A track's idler sits on a square slider that moves in and out of a frame tube. I need the piece at the tube's mouth that guides the slider and takes the push of the tension rod. Dimensions run from the slider's centre.

The tube is 70 mm square; the piece is welded to its end. The slider is 59 mm square with its corners broken, and must run with little play while mud is kept out. A groove along its underside, 19 mm wide and 1 mm deep, clears the weld bead inside the tube. The depot greases it through an M6 nipple from the side.

An M20 rod passes 70 mm above the centre. Its spherical washer, 36 mm across, bears on the front face with 10 kN, and 15.6 kN when a stone jams the track. The rod rocks slightly. Guide horns pass 120 mm above the centre. 200 a year.

One plate can do both jobs. The rod bends its upper part back over the tube's top edge: 15.6 kN × 35 mm = 546 N m. At that height the plate is 90 mm wide, so 19.05 mm S355 sees 546,000 / (90 × 19.05² / 6) = 100 MPa. Just below, the window leaves only a leg of 15.35 mm on each side. Until the side welds relieve them, the two legs see up to 546,000 / (30.7 × 19.05² / 6) = 294 MPa. That is the plate's weakest place, and it stays under the 345 MPa at which S355 of this thickness yields, with 17% in hand.

The outline is laser-cut. The window is then milled to 59.3 mm square with 5 mm corners, because 0.3 mm of play is what guides the slider and scrapes off mud. The window doesn't reach into the slider's groove: a slit of 19 × 1.15 mm stays open there, and the grease in it won't hold mud back for long. So the piece as drawn doesn't keep mud out. It needs a rubber wiper under the window, with a tongue that fills the groove, held on the front face by two M5 screws. The window is machined before welding, while the plate still lies flat in a vice.

The plate stands 10 mm proud of the tube at both sides and below, which gives the weld a ledge. Above, it narrows to a head that ends at 96 mm, 24 mm under the horns. The rod's hole is 24 mm, so an M20 rod can rock in it. A 5 mm grease way runs from the side thread into the window.

The model, in build123d:

```python
"""Beam lug. Closes the beam's mouth: its greased window guides and scrapes the slider, and its head takes the rod's push."""

from build123d import *

BEAM = 70
HEAVY = 19.05
PLATE_R = 4
SLIDER = 59
GUIDE, GUIDE_R = SLIDER + 0.3, 5  # the beam lug's milled window
ROD_UP = 70
ROD_HOLE = 24
LUG_LEG = 10
LUG_HEAD = 26
NIPPLE_M = 6
NIPPLE_CORE = 5
NIPPLE_TAP = 8
NIPPLE_UP = 16
NIPPLE_PLACE = Pos(BEAM / 2 + LUG_LEG, NIPPLE_UP, HEAVY / 2) * Rot(0, 90, 0)
DOWN = (Align.CENTER, Align.CENTER, Align.MAX)

half = BEAM / 2 + LUG_LEG
with BuildPart() as lug:
    with BuildSketch() as outline:
        Polygon((-half, -half), (half, -half), (half, half + LUG_LEG), (LUG_HEAD, ROD_UP + LUG_HEAD), (-LUG_HEAD, ROD_UP + LUG_HEAD), (-half, half + LUG_LEG), align=None)
        fillet(outline.vertices(), 3 * PLATE_R)
        RectangleRounded(GUIDE, GUIDE, GUIDE_R, mode=Mode.SUBTRACT)
    extrude(amount=HEAVY)
    with Locations((0, ROD_UP)):
        Hole(ROD_HOLE / 2)
    with Locations(NIPPLE_PLACE):
        Cylinder(NIPPLE_M / 2, NIPPLE_TAP, align=DOWN, mode=Mode.SUBTRACT)
        Cylinder(NIPPLE_CORE / 2, half, align=DOWN, mode=Mode.SUBTRACT)

result = lug.part
```
